- Datum: pan axis, at the face of the pan servo's horn.
- The part turns 355° with that horn and carries the tilt servo of a small camera.
- Horn: 17 across, four M2 threads on a 13 circle, on the x and y axes.
- Tilt servo: axis along y at z 45.5, its horn face at y 14. The body is 12 wide and z 28.5 to 51.5, and runs from y -16 to 10. Its ears bear on a face at y 3, with screw holes at z 23.5 and 56.5.
- Two leads, 2 and 3 thick, cross from this part to a fixed post at radius 28 and must wind and unwind without snagging.
- Room: a bore of 64 up to z 12; above, a dome of 33.5 inside radius about the tilt axis.
- The camera's plate swings about the tilt axis, from 15° below level on the +x side to 75° above. Its inner face is 16.5 from that axis, and it spans y -8.5 to 14.
- Torque: 0.36 N m peak on either axis.
- Clean, closed pod; 150 a year.

Two jobs meet here: holding a servo on edge, and giving its leads a place to coil. A disc 54 across and 1.5 thick does the second. The leads lie on it in a loose spiral as the head turns, and its rim passes the post by 1. Its edge is bare, and 5 stands open between it and the bore: with the post alone, either lead can drop over the edge and jam when the coil opens. The post belongs to the pan servo's cradle, whose designer is asked to run it on into a fixed wall round the disc, from radius 28 to 31 and from z -1 to z 10, with a gap of 6 beside the post where the leads go down. The pod needs this wall, which clears the bore by 1. The disc is drawn to suit: its rim passes the wall by 1 too, which lets neither lead through. Three tight turns of the thicker lead round the boss take 273, and two open ones inside the wall 314, so about 295 between its ties leaves room both ways. A lip on the disc would not do: it would turn under the leads where they cross to the post, and the opening coil would push them over it.

A boss 20 across and 3 high sits on the horn, held by two M2 screws in 2.4 holes at y ±6.5, clear of the upright.

The upright is 18 wide and 5 thick, and rises to z 60.5 with its top corners rounded to 8. So they stay within 15.1 of the tilt axis, and the camera's plate passes them by 1.4; square ones would reach 17.5 and stop it. The servo passes a 23.6 × 12.6 window and its ears screw into 1.7 pilots. The strips beside the window are 2.7 wide. At 0.36 N m of tilt torque the upper ear pushes 11 N sideways, which bends them with about 11 MPa, well below what PA12 bears.

Disc, boss and upright print as one piece from nylon powder, which saves a joint and needs no tool.

The model, in CadQuery:

```python
"""Pan yoke."""

from math import cos, radians, sin
import cadquery as cq

CLEAR = {2: 2.4, 3: 3.4, 4: 4.5, 5: 5.5, 6: 6.6, 8: 9}


def circle_of(d, count, start=0):
    return [(d / 2 * cos(radians(start + 360 * k / count)), d / 2 * sin(radians(start + 360 * k / count))) for k in range(count)]


DOME_D = 71
DOME_TOP = 1286
COIL_FLOOR = 1.5
COIL_POST = (28, 31)
SERVO_EARS, SERVO_EAR_Z, HORN_HOLES = [(-22, 0), (11, 0)], (-11, -9), circle_of(13, 4)
PAN_Z, TILT_Z, TILT_Y = 1205, DOME_TOP - DOME_D / 2, 14  # heights above the floor of the pan horn's face and the tilt axis; the tilt horn's face, from the pan axis


def servo_pocket(place):
    """The window and the two pilot holes that take a pod servo by its ears."""
    return (
        cq.Workplane(place)
        .workplane(offset=SERVO_EAR_Z[0])
        .pushPoints([(-5.5, 0)])
        .rect(23.6, 12.6)
        .pushPoints(SERVO_EARS)
        .circle(0.85)
        .extrude(-22)
    )


TILT_SERVO = cq.Plane(origin=(0, TILT_Y, TILT_Z - PAN_Z), xDir=(0, 0, 1), normal=(0, 1, 0))

face, axis = TILT_Y + SERVO_EAR_Z[0], TILT_Z - PAN_Z

upright = (
    cq.Workplane("XY", origin=(0, face - 5, 3))
    .box(18, 5, axis + 12, centered=(True, False, False))
    .edges("|Y and >Z")
    .fillet(8)
)

horn_holes = cq.Workplane("XY").pushPoints(HORN_HOLES[1::2]).circle(CLEAR[2] / 2).extrude(3)

yoke = (
    cq.Workplane("XY")
    .circle(COIL_POST[0] - 1)
    .extrude(COIL_FLOOR)
    .union(cq.Workplane("XY").circle(10).extrude(3))
    .union(upright)
    .cut(servo_pocket(TILT_SERVO))
    .cut(horn_holes)
)

result = yoke
```
